A toy parrot wears a feather crest at the back of its head. Children will grab it.

- The head is two shells that meet on the bird's middle plane. The crest is fitted while one of them is off.
- They leave a slot on that plane, 4.4 mm wide and 17.8 mm high, through a wall 1.7 mm thick.
- Beside that plane the wall curves forward: 3.7 mm to either side, its inner face lies about 0.65 mm further in.
- Datum: the wall's outer face at the slot's lower end, x forward, z up. The outer face passes through about (1.0, 6.2), (5.1, 15.9) and (11.6, 24.1) mm.
- Behind the wall, 2.5 mm of depth and 10 mm of width are free.
- It must stay on under a rearward pull of 90 N, and must not turn.
- From the side it should read as swept-back feathers, with no sharp tip.
- Indoor use; 100,000 a year.

The two shells can do the holding, so the crest needs no screw or glue. A neck 4.2 mm wide fills the slot, and behind the wall it widens to a flange 7.4 mm wide and about 1.4 mm thick beside the neck. Closing the second shell traps it. The tall slot keeps it from turning. The curved wall just meets the flange's edges, so fore and aft it has only the gap under the feathers as play, about 0.1 mm.

Half of 90 N on each side acts at worst on the flange's edge, 1.6 mm from the neck. Over 17.5 mm of height this bends the flange with roughly 13 MPa. The neck's walls, cored to 1.2 mm, are weaker: with the load 2.2 mm from their middle they see at most 24 MPa of bending and 2 MPa of pull. ABS yields at about 40 MPa, so the crest holds.

Outside there are two feathers: a long horn that reaches 19 mm back and a short tuft above it. Both are rounded and get thinner toward the tips, the horn from about 6 to 4.6 mm.

It is injection moulded, split on the middle plane. Solid, the horn would sink as it cools, so two tapered pockets core it from the root, where their mouths are hidden. They leave walls of about 2 mm in the horn and 1.2 mm in the neck. But they stop 9 mm short of the horn's tip and 5 mm short of the tuft's. Left plain, these ends would be solid and about 5 mm thick, and would sink. So a hollow in each side, about 1 mm deep, thins them to 3 mm. It follows the feather's outline inside a rim 1.4 mm wide, which keeps the edge rounded. It starts 1 mm behind the pocket, since beside the pocket it would leave walls of only 0.8 mm.

The part in FreeCAD (millimetres):

```python
"""Crest. x is forward, z up, and y = 0 the middle plane. The brief's datum lies at x = -15.8, z = 81.35; HEAD is the head's outline on the middle plane."""

import math
import FreeCAD as App
import Part
from FreeCAD import Vector

WALL = 1.7
PLAY = 0.1
DRAFT = 0.6
TAPER = math.tan(math.radians(DRAFT))
HEAD = [(38.6, 118), (30, 119.8), (21.3, 119.1), (12.6, 116.5), (3.9, 112), (-4.2, 105.4), (-10.7, 97.2), (-14.8, 87.5), (-15.8, 77.3), (-13.8, 67.4), (-8.8, 59.4),
        (0, 54.5), (11, 52), (23, 51.8), (34, 53.9), (41.7, 58.3), (46.2, 65.3), (48.4, 74), (49.4, 84), (48.7, 94), (46.1, 103.6), (43.2, 112)]
HORN = [(-6, 94.5), (-13, 93.4), (-18, 91.8), (-23.5, 91), (-29, 91.8), (-32.4, 93), (-34.5, 92), (-33.6, 88.9), (-29.6, 84.1), (-23.3, 80.6), (-15.5, 79.3), (-8, 79.8), (-4, 87)]
TUFT = [(-2, 101.5), (-8, 100.7), (-12.1, 100.1), (-15.4, 101.4), (-17.8, 101), (-17.8, 98.5), (-15.8, 95.6), (-12.6, 92.6), (-7, 90), (-2, 94)]
CREST_W, CREST_SLOPE = 3.5, 0.036  # half width over x = 0, and how it falls toward the tips
CREST_NECK, CREST_ROOT = 2.1, (81.5, 99)
END_T, END_RIM = 3, 1.4  # thickness between the hollows in a feather's end, and the width of their rim


def polygon(points):
    return Part.makePolygon([Vector(*p) for p in points + points[:1]])


def rib(xs, zs, y0, y1, way=1):
    """A block along y that is xs by zs at y0, and narrows (1) or widens (-1) by the draft."""
    def frame(y, d):
        return polygon([(xs[0] + d, y, zs[0] + d), (xs[1] - d, y, zs[0] + d), (xs[1] - d, y, zs[1] - d), (xs[0] + d, y, zs[1] - d)])
    return Part.makeLoft([frame(y0, 0), frame(y1, way * TAPER * abs(y1 - y0))], True, True)


def outward(points):
    """The outward normal at each point of a closed outline."""
    hand = math.copysign(1, sum(a[0] * b[1] - a[1] * b[0] for a, b in zip(points, points[1:] + points[:1])))
    steps = [(b[0] - a[0], b[1] - a[1]) for a, b in zip(points[-1:] + points, points[1:] + points[:1])]
    return [(hand * dz / math.hypot(dx, dz), -hand * dx / math.hypot(dx, dz)) for dx, dz in steps]


def grown(points, by):
    return [(x + by * u, z + by * v) for (x, z), (u, v) in zip(points, outward(points))]


def loop(points):
    curve = Part.BSplineCurve()
    curve.interpolate(Points=[Vector(*p) for p in points], PeriodicFlag=True, Parameters=[float(k) for k in range(len(points) + 1)])
    return Part.Wire([curve.toShape()])


def lifted(points, y):
    return [(x, y, z) for x, z in points]


def slab(points, y0, y1, grow=0.0):
    """A smooth outline drawn along y; at y1 it has grown by so much."""
    if grow:
        return Part.makeLoft([loop(lifted(points, y0)), loop(lifted(grown(points, grow), y1))], True, True)
    return Part.Face(loop(lifted(points, y0))).extrude(Vector(0, y1 - y0, 0))


def pillow(rim, crown, roundness, foot=0.0):
    """A smooth solid along y, from the outline rim (x, z) at foot to the flat outline crown (x, y, z)."""
    def bend(t):
        return 0.03 * t + 0.97 * (1 - math.sqrt(1 - (roundness * t) ** 2)) / (1 - math.sqrt(1 - roundness ** 2))
    a, b, c = (Vector(*crown[k * len(crown) // 3]) for k in range(3))
    normal, wires = (b - a).cross(c - a), []
    for step in range(8):
        t = math.sin(step / 7 * math.asin(roundness)) / roundness
        points = []
        for (x, z), p in zip(rim, crown):
            x, z = x + (p[0] - x) * bend(t), z + (p[2] - z) * bend(t)
            top = a.y - ((x - a.x) * normal.x + (z - a.z) * normal.z) / normal.y
            points.append((x, foot + t * (top - foot), z))
        wires.append(loop(points))
    return Part.makeLoft(wires, True, False, False, 8)


def left_of_seam():
    return Part.makeBox(240, 80, 240, Vector(-120, 0, -80))


def crest_cores():
    """The two pockets that core the crest from its root."""
    def core(mouth, tip, x):
        return Part.makeLoft([polygon([(at, -w, z0), (at, w, z0), (at, w, z1), (at, -w, z1)]) for at, w, (z0, z1) in ((0, 1.15, mouth), (x, 0.7, tip))], True, True)
    return [core((82.6, 91.5), (84, 88.6), -25.5), core((94.6, 97.9), (95.4, 97.6), -13)]


crest = None
for outline, w, hollow_x in ((HORN, CREST_W, -26.5), (TUFT, CREST_W - 0.4, -14)):  # the hollows start 1 mm behind the pockets
    feather = pillow(outline, [(x, w + CREST_SLOPE * x, z) for x, z in grown(outline, -0.7)], 0.95, -0.1)
    crest = feather if crest is None else crest.fuse(feather)
    crest = crest.cut(rib((-40, hollow_x), (70, 110), 1, 6, -1).common(slab(grown(outline, -END_RIM), END_T / 2, 5, 0.1)))
crest = crest.cut(slab(grown(HEAD, PLAY), -1, 5, 0.1))
root = rib((-20, 0), CREST_ROOT, -0.1, CREST_W + 0.2).cut(slab(grown(HEAD, -WALL - 2), -1, 5, 0.15))
neck = rib((-21, 1), (70, 110), -1, CREST_NECK, 0).common(slab(grown(HEAD, 0.5), -2, 5))
crest = crest.fuse(root.common(neck.fuse(slab(grown(HEAD, -WALL - 0.3), -1.5, 5, -0.45))))
crest = crest.common(left_of_seam())
crest = crest.fuse(crest.mirror(Vector(0, 0, 0), Vector(0, 1, 0)))
for core in crest_cores():
    crest = crest.cut(core)

result = crest.removeSplitter()
Part.show(result)
```
